Between a 60 mm square servo motor and the casting that carries it sits this part, which also lets the fitter tension the toothed belt by moving the motor 2 mm either way. The motor has a 50 mm pilot, 2.5 mm high, and four clearance holes for M4 on a 70 mm circle, whose 10 mm long screws can only be put in from the motor's side, through its 6 mm flange. The casting has four M4 threads, 8 mm to each side of the motor's axis along the belt and 38 mm across it, in a pocket 91 mm wide across the belt. The belt pulls with up to 400 N; 80 pieces a year.

Steel suits this plate because the motor's screws have only 4 mm left to hold in it. That is one diameter of an M4, enough in steel and short in aluminium. The plate is 5 mm of S235, laser cut in one pass, tapped, tumbled and zinc plated.

The middle is 60 × 62 mm, like the motor, with a 50.3 mm hole for its pilot. Two ears, 31 mm wide, bring the length across the belt to 88 mm, inside the 91 mm pocket.

The four holes in the ears are slots of 8.5 × 4.5 mm along the belt. An M4 screw can shift by 4 mm in them, which gives the 2 mm either way. Once tight, friction holds the belt: four screws at about 4 kN × 0.15 give 2.4 kN against 400 N.

The part in FreeCAD (millimetres):

```python
"""Large motor plate."""

import math
import FreeCAD as App
import Part
from FreeCAD import Vector


def polar(radius, angle):
    return radius * math.cos(math.radians(angle)), radius * math.sin(math.radians(angle))


def bolt_circle(diameter, number, start=0):
    return [polar(diameter / 2, start + 360 * k / number) for k in range(number)]


def grid(xs, ys):
    return [(x, y) for x in xs for y in ys]


def pair(half, middle=0):
    return middle - half, middle + half


ORIGIN = (0, 0)
CLEAR = {3: 3.4, 4: 4.5, 5: 5.5, 6: 6.6, 8: 9}


class FACE_60:
    size = 60
    pilot = 50
    circle = 70
    screw = 4
    plate = 5
    ear_along = 8
    ear_across = 38


TENSION_TRAVEL = 4


def centred(width, height, radius, thickness):
    """A plate centred on the origin, with rounded corners."""
    box = Part.makeBox(width, height, thickness, Vector(-width / 2, -height / 2, 0))
    corners = [e for e in box.Edges if e.BoundBox.ZLength > thickness / 2]
    return box.makeFillet(radius, corners)


def holes(diameter, points, depth):
    return [Part.makeCylinder(diameter / 2, depth, Vector(x, y, 0)) for x, y in points]


def slots(length, width, points, turn, depth):
    r = width / 2
    h = length / 2 - r
    wire = Part.Wire([
        Part.LineSegment(Vector(-h, -r, 0), Vector(h, -r, 0)).toShape(),
        Part.Arc(Vector(h, -r, 0), Vector(h + r, 0, 0), Vector(h, r, 0)).toShape(),
        Part.LineSegment(Vector(h, r, 0), Vector(-h, r, 0)).toShape(),
        Part.Arc(Vector(-h, r, 0), Vector(-h - r, 0, 0), Vector(-h, -r, 0)).toShape(),
    ])
    slot = Part.Face(wire).extrude(Vector(0, 0, depth))
    slot.rotate(Vector(0, 0, 0), Vector(0, 0, 1), turn)
    return [slot.translated(Vector(x, y, 0)) for x, y in points]


def ears(face):
    return grid(pair(face.ear_along), pair(face.ear_across))


face = FACE_60
belt_slope = 0

blank = centred(face.size, face.size + 2, face.size / 10, face.plate)
blank = blank.fuse(centred(2 * face.ear_along + 15,
                           2 * face.ear_across + 3 * face.screw + 3 * bool(belt_slope),
                           3, face.plate)).removeSplitter()

cutters = holes(face.pilot + 0.3, [ORIGIN], face.plate)
cutters += holes(face.screw, bolt_circle(face.circle, 4, 45), face.plate)
cutters += slots(CLEAR[face.screw] + TENSION_TRAVEL, CLEAR[face.screw], ears(face), belt_slope, face.plate)
plate = blank.cut(cutters)

result = plate
Part.show(result)
```
